This cover closes the electronics compartment in a robot's frame to IP67. It also carries two circuit boards inside and six brake-release buttons that are pressed from outside.

From the centre of the opening: the opening is 232 x 100 mm, in a machined seat of 274 x 142, with M6 threads at (±125, ±59) and (±42, ±59). A 1 mm rubber gasket goes between. The boards measure 120 x 80 and 50 x 80 and have M3 holes 5 mm in from their edges. They hang 9 mm behind the cover.

The buttons have M12 bodies and nuts 18 mm across flats. A guard plate of 64 x 104 covers them outside. Its wells form two columns 25 apart and three rows 28 apart, and two M6 screws enter it from inside, 86 apart on its centre line. Coolant and knocks are normal. Build rate: 1,000 a year.

Everything mounts on one flat plate, so a fitter lifts off boards and buttons together. It is 5 mm S235, laser cut and powder coated, with no bends. DC01 stops at 3 mm, and that thickness on eight rim screws does not keep the rim flat on its gasket at the end away from the guard, where the corner screws stand 118 mm apart. Rubber squeezed by 0.2 mm pushes back with at least 1 MPa, or 18 N per mm of rim. The screws clamp the plate on soft rubber, so it can tilt under their heads. Under that push, a strip of 3 mm plate 59 mm wide would bow by 5 x 18 x 118⁴ / (384 x 210,000 x 133) = 1.6 mm. That is far more than the squeeze, so the rubber would go slack midway, and the cover would miss IP67. At 5 mm alone, that end would still bow 0.35 mm, so a ninth rim screw holds it at (−125, 0). With the ninth screw, the widest gap away from the guard's end is 84 mm, which bows 5 x 18 x 84⁴ / (384 x 210,000 x 615) = 0.09 mm. That leaves the rubber squeezed by 0.11 mm midway, where it still pushes with over 0.5 MPa, against 0.01 MPa from water 1 m deep. An M6 thread for that screw, 10 mm deep, is asked of the frame's designer, and a 6.6 mm hole of the gasket's. Until the frame has that thread, the cover misses IP67.

The outline is 268 x 136 mm with 10 mm corners. It stays 3 mm inside the seat's edge, and gives the gasket a band 18 mm wide. Nine 6.6 mm holes take the rim screws.

Inside, the 232 mm of the opening sets the layout. The large board is centred at x = −52 and the small one at +39, with 6 mm between them. The buttons take the right end, in columns at 78 and 103. Their nuts clear the small board by 3.6 mm and the opening's edge by 2.6.

Eight 4.2 mm holes hold clinched standoffs with closed ends, 14 mm long: 5 in the plate and 9 behind it. The button holes are 12.4. The guard's two screws pass at x = 90.5, y = ±43, inside the gasket, so they need sealing washers.

The model, in CadQuery:

```python
"""Board cover."""

import cadquery as cq

CLEARANCE = {3: 3.4, 4: 4.5, 5: 5.5, 6: 6.6, 8: 9, 10: 11, 12: 13.5, 16: 17.5, 24: 30}
THICK_SHEET = 5  # at 3 the rim would bow off its gasket


def corners(u, v, centre=(0, 0)):
    return [(centre[0] + a * u, centre[1] + b * v) for a, b in ((1, 1), (-1, 1), (-1, -1), (1, -1))]


HATCH_SIZE = (268, 136)
HATCH_SCREWS = corners(125, 59) + corners(42, 59) + [(-125, 0)]  # the last holds down the end away from the guard
MEASURING = {"size": (120, 80), "at": (-52, 0)}
RELEASING = {"size": (50, 80), "at": (39, 0)}
BUTTONS, BUTTON_D = [(u, v) for u in (78, 103) for v in (-28, 0, 28)], 12.4
BUTTON_GUARD_AT = (90.5, 0)
BUTTON_GUARD_SCREWS = [(BUTTON_GUARD_AT[0], v) for v in (-43, 43)]


def board_holes(board):
    return corners(board["size"][0] / 2 - 5, board["size"][1] / 2 - 5, board["at"])


STANDOFFS = board_holes(MEASURING) + board_holes(RELEASING)

cover = (
    cq.Workplane("XY")
    .rect(*HATCH_SIZE)
    .extrude(THICK_SHEET)
    .edges("|Z")
    .fillet(10)
    .faces(">Z")
    .workplane(origin=(0, 0, 0))
    .pushPoints(HATCH_SCREWS + BUTTON_GUARD_SCREWS)
    .hole(CLEARANCE[6])
    .pushPoints(STANDOFFS)
    .hole(4.2)
    .pushPoints(BUTTONS)
    .hole(BUTTON_D)
)

result = cover
```
